An encoder rides on the end of a motor's shaft and has bearings of its own. Something must stop its body from turning with the shaft, yet let it follow the shaft's small run-out, or the two sets of bearings will fight.

Datum: the shaft axis, in the plane of the rear shield's mounting faces. The shield has two M3 threads at ±(29.5, 12) mm. The encoder has two M3 threads on a 44 mm circle, on the line at right angles to the shield's pair. Its pads face the shield and stand 1 mm proud of its body. Its 14 mm hub passes through the middle. A gasket with an opening 65.6 mm wide surrounds the space.

The shaft sets the encoder's place first, up to 0.3 mm off centre, and the part must then be fixed without strain. The encoder's drag is under 0.1 Nm. Dry, warm, up to 6,000 rpm for years. 5,000 a year.

Stiff in twist but soft sideways points to a flat spring: stainless 301 strip, 0.3 mm thick, blanked in a compound die that cuts holes, slots and outline together.

The sheet is a 53 x 38 mm frame with an ear in the middle of each side, two for the shield and two for the encoder. A 2 mm slot behind each ear leaves it hanging on two legs 1.2 mm wide. Run-out bends the legs, at an estimated 220 N/mm or less. Drag pulls along their length, where they are stiff: an estimated 1,800 Nm a radian, so 0.1 Nm turns the body by 0.003°.

The shield's holes are 3.6 mm. An M3 screw has 0.3 mm of play in them, which takes up the encoder's offset before it is tightened. The 20 mm opening clears the hub by 3 mm. The ears end at x = ±32.5, inside the gasket.

The model, in FreeCAD:

```python
"""Torque support. Each ear hangs on two slender legs. They bend with the shaft's run-out, 220 N/mm at most, and take the encoder's torque
along their length, 1800 N m a radian."""

import FreeCAD as App
import Part
from FreeCAD import Vector
from math import atan2, cos, degrees, radians, sin, sqrt

CLEARANCE = {2.5: 2.7, 3: 3.4, 4: 4.5, 5: 5.3}
RIB_X = 29.5
RIB_Y = 12
ENCODER_PCD = 44
SUPPORT_T, SUPPORT_L, SUPPORT_W, SUPPORT_BORE, SUPPORT_EAR_W = 0.3, 53, 38, 20, 6
SUPPORT_LEG_W, SUPPORT_SLOT_W, SUPPORT_CORNER = 1.2, 2, 4.5
SUPPORT_HOLE_D = 3.6  # ISO 273 coarse for M3, so that the support floats on the shield until it is screwed down


def polar(r, angle):
    return r * cos(radians(angle)), r * sin(radians(angle))


def turned(points, angle):
    """Points (x, y) or corners (x, y, radius), turned about the axis."""
    c, s = polar(1, angle)
    return [(x * c - y * s, x * s + y * c, *r) for x, y, *r in points]


def bolt_circle(pcd, count, start):
    return [polar(pcd / 2, start + 360 * k / count) for k in range(count)]


SUPPORT_HOLES = [(RIB_X, RIB_Y), (-RIB_X, -RIB_Y)]
SUPPORT_ANGLE = degrees(atan2(RIB_Y, RIB_X))
ENCODER_HOLES = bolt_circle(ENCODER_PCD, 2, SUPPORT_ANGLE + 90)


def circles(points, d):
    return [Part.makeCylinder(d / 2, SUPPORT_T, Vector(x, y, 0)) for x, y in points]


def rounded(outline):
    """A face from square corners (x, y, radius)."""
    points = [Vector(x, y, 0) for x, y, radius in outline]
    arcs = []
    for k, (x, y, radius) in enumerate(outline):
        corner = points[k]
        back = (points[k - 1] - corner).normalize() * radius
        ahead = (points[(k + 1) % len(points)] - corner).normalize() * radius
        middle = corner + (back + ahead) * (1 - 1 / sqrt(2))
        arcs.append((corner + back, middle, corner + ahead))
    edges = []
    for k, arc in enumerate(arcs):
        edges.append(Part.LineSegment(arcs[k - 1][2], arc[0]).toShape())
        edges.append(Part.Arc(*arc).toShape())
    return Part.Face(Part.Wire(edges))


def support_outline():
    """A rectangle with an ear in the middle of each side, two for the shield and two for the encoder, as corners (x, y, radius)."""
    u, v, ear = SUPPORT_L / 2, SUPPORT_W / 2, SUPPORT_EAR_W / 2
    quarter = [(Vector(*SUPPORT_HOLES[0], 0).Length + ear, ear, ear - 0.1), (u, ear, 1), (u, v, 2), (ear, v, 1), (ear, ENCODER_PCD / 2 + ear, ear - 0.1)]
    half = quarter + [(-x, y, r) for x, y, r in reversed(quarter)]
    return turned(half, SUPPORT_ANGLE) + turned(half, SUPPORT_ANGLE + 180)


def support_slots():
    """The centres of both ends of the slot behind each side."""
    inset, short = SUPPORT_LEG_W + SUPPORT_SLOT_W / 2, SUPPORT_CORNER + SUPPORT_SLOT_W / 2
    sides = [(SUPPORT_L / 2, SUPPORT_W / 2), (SUPPORT_W / 2, SUPPORT_L / 2)] * 2
    return [turned([(out - inset, short - along), (out - inset, along - short)], SUPPORT_ANGLE + 90 * k) for k, (out, along) in enumerate(sides)]


def slot(start, end, width):
    """A slot through the support, from the centres of its ends."""
    start, end = Vector(*start, 0), Vector(*end, 0)
    along = (end - start).normalize() * (width / 2)
    across = Vector(-along.y, along.x, 0)
    wire = Part.Wire([
        Part.LineSegment(start - across, end - across).toShape(),
        Part.Arc(end - across, end + along, end + across).toShape(),
        Part.LineSegment(end + across, start + across).toShape(),
        Part.Arc(start + across, start - along, start - across).toShape(),
    ])
    return Part.Face(wire).extrude(Vector(0, 0, SUPPORT_T))


support = rounded(support_outline()).extrude(Vector(0, 0, SUPPORT_T))
openings = [Part.makeCylinder(SUPPORT_BORE / 2, SUPPORT_T)]
openings += circles(SUPPORT_HOLES, SUPPORT_HOLE_D)
openings += circles(ENCODER_HOLES, CLEARANCE[3])
openings += [slot(start, end, SUPPORT_SLOT_W) for start, end in support_slots()]
support = support.cut(openings)

result = support
Part.show(result)
```
